Where a handle leaves the side of a bedside console, the gap between rod and housing must be hidden and easy to wipe; two a console make 200 a year. The rod is 20 mm thick and straight outward from a bend of 80 mm radius and 10 degrees, whose end is the datum; a 33 mm grip begins 48 mm out, and the housing's side, with a 23 mm hole for the rod, crosses the rod's axis 6 mm inward of the datum, 10 degrees off square. From 9 mm behind the axis the side rounds away into the back, about 8 mm deep at 25 mm; this rear part is a cover that draws off rearward. Hands rest on it, but the rod and grip take the pushing.

The piece only covers and guides the hand, so it is printed in PA12, painted and bonded to the rod. A flare with a slanted end is awkward to turn, and 200 a year do not pay for a mould.

It is 32 mm across at the grip, half a millimetre less in radius than the grip's 33 mm, and swells in one smooth curve to about 50 mm at the housing. That covers the 23 mm hole with at least 11 mm all round. The inner end is cut 10 degrees off square, parallel to the housing's side at the rod, and stands just under 1 mm off it there, so the handle can flex without rubbing the skin.

Behind the rod the end stays flat while the housing rounds away, so on the bare cover the gap opens to about 9 mm at the rear rim: dirt gathers there, and the sleeve is not easy to wipe. The rear cover's designer is therefore asked for a bonded pad under each flare, up to 8 mm thick and with the flare's outline, which carries the flat on to the rim and leaves the rod's hole free. That brings the gap at the rim down to 9 - 8 = 1 mm, about what it is at the rod. The model below still lacks these pads, and the cover must have them before the sleeve is made. The sleeve's end is kept flat to suit, so that the pad draws off rearward under it with the cover; a sleeve shaped round the corner instead would lock the cover in.

The bore is 20.2 mm on the straight rod. From 2 mm outside the datum it widens inward toward 23 mm, because the rod begins to bend there and a straight bore would jam before the sleeve was home.

The part in build123d (millimetres):

```python
"""Handle sleeve. Flares from the grip onto the housing's side; x along the rod, from the end of its bend."""

from build123d import *

REAR_HALF = 149
HANDLE_IN = 108
HANDLE_ROOT = 33
HANDLE_R = 80
HANDLE_BEND = 10
ROD_D = 20
GRIP_D = 33
FLARE_D = 52
SLEEVE_END = 48
HANDLE_END = Pos(HANDLE_ROOT, HANDLE_R) * Rot(Z=HANDLE_BEND) * Pos(0, -HANDLE_R)

side = REAR_HALF + 0.8 - HANDLE_IN
with BuildPart() as sleeve:
    with BuildSketch():
        with BuildLine():
            Polyline((SLEEVE_END, GRIP_D / 2 - 0.5), (SLEEVE_END, ROD_D / 2 + 0.1), (2, ROD_D / 2 + 0.1), (-12, ROD_D / 2 + 1.5), (-12, FLARE_D / 2), (-3, FLARE_D / 2))
            Spline((-3, FLARE_D / 2), (8, GRIP_D / 2 + 2.5), (SLEEVE_END, GRIP_D / 2 - 0.5), tangents=((1, -1.4), (1, 0)), tangent_scalars=(0.8, 1.2))
        make_face()
    revolve(axis=Axis.X)
    split(bisect_by=Plane(HANDLE_END.inverse() * Location(Plane.YZ.offset(side))), keep=Keep.TOP)  # flat, so that the rear cover draws off under it with its pad

result = sleeve.part
```
